- The lower edge member of a delivery robot's welded cargo body, one on each side; 120 a year.
- It is welded to the floor sheet below it, lies against the side sheet beside it, and carries the body's uprights.
- Measured from its front end: a front upright centred at 10 mm, and rear uprights and cross members at 577.5 and 758.5 mm. All of these are 20 mm wide.
- The rear wall's inner face is at 768.5 mm.
- A 20 mm foam floor lies next to it and should finish level with its top.
- Load: half of a 20 kg payload, 100 N, at worst midway between the front upright and the next one.
- Inside a painted outdoor body; it may get damp.

The part is a straight beam with welds on several faces, so stock square tube does the whole job: 20 × 20 × 1.5 mm in 6063-T6, sawn square to 768 mm (+0/−0.5). It needs no tool and no machining, only one edge filed.

The rear end sets the length. The last upright and cross member reach 768.5 mm, and their 1.5 mm rear walls start at 767 mm: they would overhang a rail of 766 mm by 2.5 mm, and those walls would have nothing to be welded to. At 768 mm the rail backs 1 mm of each wall, or 0.5 mm at its shortest, and stays 0.5 mm clear of the body's rear wall. A sharp corner there would stand 0.3 mm into the side sheet's rear bend of 1.5 mm inside radius, so the rear end's upright edge next to that sheet is filed back 1 mm. The opposite edge stays whole, because the cross member is welded to it.

The 20 mm height matches the foam floor, and the flat underside lies on the floor sheet for welding.

The longest free span is 567.5 mm. With 100 N in its middle the moment is 100 × 567.5/4 = 14.2 N·m. The section modulus is 595 mm³ with the tube's rounded corners, so the stress is 24 MPa, low enough for aluminium softened by welding. The sag is 0.9 mm, even without help from the sheets.

Both ends are square and there are no holes, so one piece serves left and right: rolled half a turn about its length, it has the filed edge on its other side. It is powder-coated with the finished body.

The model, in build123d:

```python
"""Floor rail."""

import math
from functools import cache
from build123d import *

SHEET = 2
THIN = 1.5
CORNER = -312
HALF = 238
TAIL = 462
FLOOR, KNEE, SHOULDER, SLOPE = 325, 134, 746, 29
SIDE_T = THIN
TUBE = 20
TUBE_WALL = 1.5
REAR_GAP, REAR_EASE = 0.5, 1  # to the rear wall, and off the edge in the side sheet's bend


def sin(degrees):
    return math.sin(math.radians(degrees))


def cos(degrees):
    return math.cos(math.radians(degrees))


def tan(degrees):
    return math.tan(math.radians(degrees))


def on_slope(x, n=0):
    """The height at x of a plane that lies n above the sloping edge of the sides."""
    return SHOULDER + (x - KNEE) * tan(SLOPE) + n / cos(SLOPE)


FRAME_Y = HALF - SIDE_T - TUBE / 2
FRAME_Z = (FLOOR + SHEET, SHOULDER - SIDE_T)
FRAME_X = (CORNER + 4, TAIL - 4)
RAIL_N = -SIDE_T - TUBE / 2
MITRE = -RAIL_N * tan(SLOPE / 2)
SLOPE_RAIL_S = ((FRAME_X[0] - KNEE + RAIL_N * sin(SLOPE)) / cos(SLOPE), -MITRE)
TUBE_R = 2.5
TUBES = {  # length along the middle, and the bevel of each end
    "floor rail": (TAIL - THIN - REAR_GAP - FRAME_X[0], 0, 0),
    "cross tube": (2 * FRAME_Y - TUBE, 0, 0),
    "pillar": (FRAME_Z[1] - FRAME_Z[0] - 2 * TUBE, 0, 0),
    "top rail": (FRAME_X[1] - KNEE - MITRE, -SLOPE / 2, 0),
    "slope rail": (SLOPE_RAIL_S[1] - SLOPE_RAIL_S[0], SLOPE, SLOPE / 2),
    "stub": (on_slope(FRAME_X[0] + TUBE / 2, -SIDE_T - TUBE) - FRAME_Z[0] - TUBE, 0, SLOPE),
}


def tube(kind):
    length, start, end = TUBES[kind]
    with BuildPart() as piece:
        with BuildSketch(Plane.YZ.offset(-TUBE)):
            RectangleRounded(TUBE, TUBE, TUBE_R)
            RectangleRounded(TUBE - 2 * TUBE_WALL, TUBE - 2 * TUBE_WALL, TUBE_R - TUBE_WALL, mode=Mode.SUBTRACT)
        extrude(amount=length + 2 * TUBE)
        split(bisect_by=Plane((0, 0, 0), z_dir=(1, 0, -tan(start))), keep=Keep.TOP)
        split(bisect_by=Plane((length, 0, 0), z_dir=(1, 0, -tan(end))), keep=Keep.BOTTOM)
    return piece.part


@cache
def make_floor_rail():
    """Drawn for the right side; the left one is rolled half a turn about its length."""
    with BuildPart() as rail:
        add(tube("floor rail"))
        split(bisect_by=Plane((TUBES["floor rail"][0], TUBE / 2 - REAR_EASE, 0), z_dir=(1, 1, 0)), keep=Keep.BOTTOM)
    return rail.part


result = make_floor_rail()
```
